- First gear on the four small motors of a robot vacuum (two for wheels, two for brushes). One design serves all, so 200,000 a year.
- Shaft: 2 mm, knurled, standing at least 4.6 out of the motor's boss.
- Mating wheel: nylon, 36 teeth, module 0.5, 20°, profile shift −0.3, on a centre distance of 12.
- Measured from the boss, that wheel's face runs from 1.4 to 4.4. Another gear starts at 4.9 on the motor's own axis.
- Reduction wanted: 3:1.
- Up to 8.4 mN·m at stall; about 6,200 rpm in normal use, greased, for years, in a quiet home.

A 3:1 step against 36 teeth gives 12 teeth, which also suits the 12 mm centres. So few teeth would be undercut at the root; a profile shift of +0.3 just avoids that and balances the wheel's −0.3.

The mating wheel is nylon, so the pinion is acetal: the unlike pair runs quietly and wears little. Stall torque puts 8.4 / 3 = 2.8 N on a tooth, about 6 MPa, so plastic is strong enough and brass isn't needed.

It is 3.8 wide. That covers the wheel's 3 mm face with some left for axial float, and fits the 4.9 of room. The bore is 1.94, a light press on the knurled 2 mm shaft, with 1.5 of wall left below the teeth. The form is straight along its axis, so it ejects from a simple mould with all teeth in one half.

The part in build123d (millimetres):

```python
"""Motor pinion. z = 0 is its end toward the motor, pressed on to 0.8 to 1 from the boss."""

import math
from functools import cache
from build123d import *

DRAFT = 0.7
PINION = 12
FINE = 0.5
SHIFT = 0.3
PINION_W = 3.8
PIN_D = 2


def polar(r, angle):
    return r * math.cos(math.radians(angle)), r * math.sin(math.radians(angle))


def disc(d, *at):
    with BuildSketch() as s:
        with Locations(*(at or [(0, 0)])):
            Circle(d / 2)
    return s.sketch


@cache
def teeth(module, count, shift, phase=0.0):
    """Involute teeth, 20 degrees, each thinned by 0.1 module for backlash."""
    pitch, press = module * count / 2, math.radians(20)
    base, tip, root = pitch * math.cos(press), pitch + module * (1 + shift), pitch - module * (1.25 - shift)
    involute = lambda a: math.tan(a) - a
    half = lambda r: math.degrees(module * (math.pi / 2 + 2 * shift * math.tan(press) - 0.1) / (2 * pitch) + involute(press) - involute(math.acos(min(base / r, 1))))
    start, edges = max(base, root), []
    radii = (start, (start + tip) / 2, tip)
    for k in range(count):
        at, following = (k + phase) * 360 / count, (k + 1 + phase) * 360 / count
        up, down = [polar(r, at - half(r)) for r in radii], [polar(r, at + half(r)) for r in radii[::-1]]
        gap = [down[-1], *([polar(root, at + half(start)), polar(root, following - half(start))] if root < start else []), polar(start, following - half(start))]
        edges += [Edge.make_three_point_arc(*up), Edge.make_line(up[-1], down[0]), Edge.make_three_point_arc(*down), *(Edge.make_line(a, b) for a, b in zip(gap, gap[1:]))]
    return Face(Wire(edges))


def prism(sketch, z0, z1, draft=DRAFT, on=Plane.XY):
    """The sketch at z0, drawn to z1 and narrowing by the draft on the way."""
    way, solids = Vector(0, 0, math.copysign(1, z1 - z0)), []
    for face in sketch.faces():
        solid = Solid.extrude(face.moved(Pos(0, 0, z0)), way * abs(z1 - z0))
        if draft:
            solid = solid.draft([f for f in solid.faces() if abs(f.normal_at().Z) < 0.5], Plane((0, 0, z0), z_dir=way), draft)
        solids.append(solid.moved(on.location))
    return solids


def pad(sketch, z0, z1, draft=DRAFT, on=Plane.XY):
    add(prism(sketch, z0, z1, draft, on))


def pocket(sketch, z0, z1, draft=DRAFT, on=Plane.XY):
    add(prism(sketch, z0, z1, draft, on), mode=Mode.SUBTRACT)


def holes(d, z0, z1, *at, on=Plane.XY):
    pocket(disc(d, *at), z0, z1, 0, on)


with BuildPart() as p:
    pad(teeth(FINE, PINION, SHIFT), 0, PINION_W, 0)
    holes(PIN_D - 0.06, 0, PINION_W)

result = p.part
```
